This plate closes the rear end of a UAV's foam tail cone and carries the motor. Datum: the thrust line.

- The cone's end is a rounded oval, about 65 mm wide, 25 above the thrust line and 21 below; the plate should be flush with it.
- A recess in the cone's end, 56.2 mm wide, 18.2 high and 1.2 deep, centred on the thrust line, leaves room for flanges of nuts on the plate's front.
- Behind the plate sits a 2 mm metal cross, held by four M3 screws at ±24 across and ±5 up.
- The heads of four motor screws, 5.7 mm across and 1.65 high, stand forward out of the cross on a 25 mm circle, on the diagonals.
- A 3 mm deck inside the cone ends in a tongue 31.8 mm wide. Its underside lies 13 below the thrust line, and it reaches 3 mm past the cone's end.
- Thrust 26 N forward, torque up to 0.65 N·m, propeller vibration, rain.
- The motor must come off from behind.
- 600 a year.

Thrust presses the plate onto the cone, so the glue joint mainly resists torque and vibration. I take 6 mm birch plywood: it bonds well to foam and gives the M3 T-nuts a full barrel's length to sit in. It is laser-cut to the skin's outline and painted against rain.

Four 4.3 mm holes take the nuts from the front, so the screws come out from behind. The nuts' flanges, 8 mm across and 1 mm thick, lie in the cone's recess, so that the plate meets the foam. At 24.5 mm from the axis the torque is 0.65 / (4 × 0.0245) = 6.6 N on each screw.

The central window, 32 × 26 mm, does two jobs. The motor's screw heads reach 11.7 mm above and below the axis and so clear its upper and lower edges by 1.3 mm. The deck's tongue lies on its lower edge and is glued there, which ties the plate to the structure inside the cone. Nearly 6 mm of wood remain between the window and each nut hole.

The part in build123d (millimetres):

```python
"""Bulkhead."""

import math
from build123d import *

PLY = 3
POD_ROWS = [  # y, half width, top, bottom, widest line, fullness above, below
    (0, 0, 160, 160, 160, 2.1, 2.3),
    (12, 23, 186, 134, 160, 2.1, 2.3),
    (45, 45, 209, 107, 160, 2.1, 2.3),
    (100, 68, 230, 81, 160, 2.1, 2.35),
    (180, 86, 249, 62, 162, 2.1, 2.35),
    (280, 95, 257, 55, 165, 2.1, 2.35),
    (380, 94, 258, 58, 168, 2.1, 2.35),
    (480, 88, 256, 63, 170, 2.1, 2.35),
    (580, 79, 252, 72, 172, 2.1, 2.35),
    (690, 68, 245, 85, 174, 2.1, 2.35),
    (790, 58, 235, 102, 176, 2.1, 2.35),
    (880, 50, 223, 121, 177, 2.2, 2.3),
    (970, 40, 210, 143, 177, 2.5, 2.15),
    (1040, 32, 201, 157, 177, 2.9, 2.1),
]
POD_END = 1034
THRUST_Z = 177
BULKHEAD_T, BULKHEAD_WINDOW = 6, (32, 26)  # the window clears the motor's screws
CROSS_HOLES = (24, 5)
NUT_M3 = (3, 4.2, 5, 8)


def between(rows, at, warp=lambda v: v, calm=False):
    """The row at this station, on smooth curves through the rows. calm: level runs stay level."""
    keys, u = [warp(r[0]) for r in rows], warp(at)
    k = max(0, min(sum(key <= u for key in keys) - 1, len(rows) - 2))
    step = keys[k + 1] - keys[k]
    t = (u - keys[k]) / step

    def slope(i, c):
        sides = [((rows[j + 1][c] - rows[j][c]) / (keys[j + 1] - keys[j]), keys[j + 1] - keys[j]) for j in (i - 1, i) if 0 <= j < len(rows) - 1]
        (p, a), (q, b) = sides[0], sides[-1]
        if calm:
            return 2 * p * q / (p + q) if p * q > 0 else 0
        return (p * b + q * a) / (a + b)

    return [(1 + 2 * t) * (1 - t) ** 2 * rows[k][c] + t * t * (3 - 2 * t) * rows[k + 1][c]
            + step * t * (1 - t) * ((1 - t) * slope(k, c) - t * slope(k + 1, c)) for c in range(1, len(rows[0]))]


def curve(points, closed=False):
    return Edge.make_spline([Vector(p) for p in points], periodic=closed, parameters=list(range(len(points) + closed)))


def oval(turn, power):
    """A point of the unit oval; power 2 is a circle, 4 nearly square."""
    c, s = math.cos(turn), math.sin(turn)
    r = (abs(c) ** power + abs(s) ** power) ** (-1 / power)
    return r * c, r * s


def pod_row(y):
    return between(POD_ROWS, y, math.sqrt)


def pod_point(y, turn, inset=0):
    """A point of the skin, or so far inside it."""
    def skin(y, turn):
        half, top, bottom, mid, above, below = pod_row(y)
        upper = math.sin(turn) > 0
        c, s = oval(turn, above if upper else below)
        return Vector(half * c, y, mid + s * (top - mid if upper else mid - bottom))

    here = skin(y, turn)
    if not inset:
        return here
    around = skin(y, turn + 0.01) - skin(y, turn - 0.01)
    out = Vector(around.Z, 0, -around.X).normalized()
    return here - out * inset * math.hypot(1, (skin(y + 0.5, turn) - here).dot(out) / 0.5)


def pod_ring(y, inset=0):
    return [pod_point(y, -math.pi / 2 + (k + 0.5) * math.pi / 14, inset) for k in range(28)]


def corners(x, y):
    return [(a * x, b * y) for a, b in ((1, 1), (-1, 1), (-1, -1), (1, -1))]


def window(wide, high, radius=0):
    face = Face.make_rect(wide, high)
    return face.fillet_2d(radius, face.vertices()) if radius else face


def disc(d):
    return Face(Wire.make_circle(d / 2))


def sheet(outline, tabs=(), holes=(), thick=PLY):
    """A flat piece: its outline, tabs (width, height, places) and holes (shape, places)."""
    face = outline if isinstance(outline, Face) else Face(Wire.make_polygon([(x, y, 0) for x, y in outline]))
    face = face if face.normal_at().Z > 0 else -face
    with BuildPart() as p:
        with BuildSketch():
            add(face)
            for wide, high, places in tabs:
                with Locations(*places):
                    Rectangle(wide, high)
            for shape, places in holes:
                with Locations(*places):
                    add(shape, mode=Mode.SUBTRACT)
        extrude(amount=thick, dir=(0, 0, 1))
    return p.part


outline = Face(Wire([curve([(p.X, p.Z - THRUST_Z, 0) for p in pod_ring(POD_END)], True)]))

result = sheet(outline, holes=[(window(*BULKHEAD_WINDOW), [(0, 0)]), (disc(NUT_M3[1] + 0.1), corners(*CROSS_HOLES))], thick=BULKHEAD_T)
```
